- Closes one end of a sheet-steel case and ties it down to the base. Each machine has two ends: 800 a year.
- Datum: bench under the case's middle; x outward, y rearward, z up.
- Case cover: 1.5 steel sheet ending at x 195. Outside it runs up from z 12 at y ±135 to z 279.9, slopes in at 30° to y ±88, and is flat at z 307. Bends are 1.5 inside, 3 outside.
- Base: top at z 12, with slots for M4 screws from below at x 186, y ±70. Its upstands end at x 177.
- Load: if the machine is lifted by its case, at most 160 N hangs on four such screws, 40 N each.
- The joint to the cover shows, and must keep splashes out.
- Indoor bench, wiped with detergent and alcohol.

The wall fills the cover's inside section and ends flush with its edge at x 195. The joint can then be welded all along and dressed before powder coating. DC01 welds and bends easily, and 1.2 mm is enough for a panel held round its rim.

A single bend at the bottom makes an inward flange 16 wide. It stops at x 179, 2 clear of the base's upstands. Two 5.4 holes in it take pressed-in M4 nuts, since the sheet is too thin for threads.

At 40 N a screw, the lever from the nut to the wall's inner face is 7.8. Spread over 30 mm of flange, that is 312 N mm on a section modulus of 7.2 mm³, or 43 MPa, well below yield.

Outline and holes are the same front to rear. Turned half round, the part fits the other end, so one blank and one bend program make both.

The model, in CadQuery:

```python
"""End wall. The right one; the left one is the same, turned round."""

from math import radians, tan
import cadquery as cq

SHEET, END_T, BASE_T = 1.5, 1.2, 2  # every sheet is bent at a radius of one thickness
FOOT_H = 10
DECK = FOOT_H + BASE_T
CASE_W, CASE_D, CASE_H = 390, 270, 295
FRONT, REAR, TOP = -CASE_D / 2, CASE_D / 2, DECK + CASE_H
BEVEL_RUN, BEVEL_ANGLE = 47, 30
EAVES = TOP - BEVEL_RUN * tan(radians(BEVEL_ANGLE))
FLANGE_W = 16
COVER_SCREWS = [(i * 186, j * 70) for i in (-1, 1) for j in (-1, 1)]
CLINCH_D = 5.4
# runs down to the ground, past the wall's flange
CASE_SECTION = [(FRONT, 0), (FRONT, EAVES), (FRONT + BEVEL_RUN, TOP), (REAR - BEVEL_RUN, TOP), (REAR, EAVES), (REAR, 0)]

edge = CASE_W / 2

# fills the cover's section
inside = (
    cq.Workplane("YZ")
    .polyline(CASE_SECTION)
    .close()
    .offset2D(-SHEET, "intersection")
    .extrude(edge)
    .edges("|X and (not <Z)")
    .fillet(SHEET)
)

wall = (
    cq.Workplane("XZ")
    .polyline([
        (edge, TOP),
        (edge, DECK),
        (edge - FLANGE_W, DECK),
        (edge - FLANGE_W, DECK + END_T),
        (edge - END_T, DECK + END_T),
        (edge - END_T, TOP),
    ])
    .close()
    .extrude(CASE_D / 2, both=True)
    .edges(cq.selectors.NearestToPointSelector((edge - END_T, 0, DECK + END_T)))
    .fillet(END_T)
    .edges(cq.selectors.NearestToPointSelector((edge, 0, DECK)))
    .fillet(2 * END_T)
    .intersect(inside)
)

clinch_holes = (
    cq.Workplane("XY", origin=(0, 0, DECK))
    .pushPoints([(x, y) for x, y in COVER_SCREWS if x > 0])
    .circle(CLINCH_D / 2)
    .extrude(SHEET, both=True)
)

result = wall.cut(clinch_holes)
```
